- Job: the point where the station's earth cable is bolted to a transformer's steel base.
- Datum: the outer face of the base channel's web, 7 mm mild steel, undrilled. The piece stands there, midway between the flanges.
- The flanges are 106 mm apart inside and reach 46 mm out from the datum. The bolt's head must stay behind their tips.
- Fastener: M12 × 20 bolt, head 7.5 mm high, with two washers 24 mm across and 2.5 mm thick. The cable lug goes between the washers.
- The bolt must not bottom on the web, even with no lug fitted.
- Outdoors, near the ground, in rain. The contact face has to conduct without paint.
- 400 a year, two on each transformer.

An unpainted contact face in the rain rules out mild steel, so the boss is turned from 304 bar and left bare. It is 30 mm across, which seats the 24 mm washer inside the broken edges and leaves 9 mm of wall round the M12 thread.

The length is 20 mm. With two washers and no lug, the bolt enters 15 mm and stops 5 mm short of the web. Its head then ends 32.5 mm out, well behind the flange tips at 46 mm. There are 38 mm of free space above and below for a socket.

The thread runs right through, as the web closes its far end. It is tapped before welding, while the tap can still pass out at that end. A tap run in again afterwards clears the 15 mm that the bolt needs, should the heat have distorted them. Both ends have 0.5 mm chamfers.

The part in build123d (millimetres):

```python
"""Earth boss."""

from types import SimpleNamespace as Sizes
from build123d import *

EARTH_D = 30
EARTH_L = 20
METRIC = {
    4: Sizes(d=4, pitch=0.7, hole=4.5),
    5: Sizes(d=5, pitch=0.8),
    6: Sizes(d=6, pitch=1, af=10, head=4, nut=5.2, bore=6.4, outside=12, washer=1.6, hole=6.6),
    8: Sizes(d=8, pitch=1.25, af=13, head=5.3, nut=6.8, bore=8.4, outside=16, washer=1.6, hole=9),
    10: Sizes(d=10, pitch=1.5, af=16, head=6.4, nut=8.4, bore=10.5, outside=20, washer=2, hole=11),
    12: Sizes(d=12, pitch=1.75, af=18, head=7.5, nut=10.8, bore=13, outside=24, washer=2.5, hole=14),
    16: Sizes(d=16, pitch=2, af=24, head=10, nut=14.8, thin_nut=8, bore=17, outside=30, washer=3, hole=18),
    24: Sizes(d=24, pitch=3, af=36, nut=21.5, bore=25, outside=44, washer=4, hole=26),
    30: Sizes(af=46, nut=15),
    48: Sizes(af=75, nut=24),
}
M4, M5, M6, M8, M10, M12, M16, M24 = (METRIC[d] for d in (4, 5, 6, 8, 10, 12, 16, 24))
EDGE = 0.5
STANDING = (Align.CENTER, Align.CENTER, Align.MIN)
outside = EARTH_D
thread = M12.d
height = EARTH_L

with BuildPart() as piece:
    Cylinder(outside / 2, height, align=STANDING)
    chamfer(piece.edges().filter_by(GeomType.CIRCLE), EDGE)
    Hole(thread / 2)

result = piece.part
```
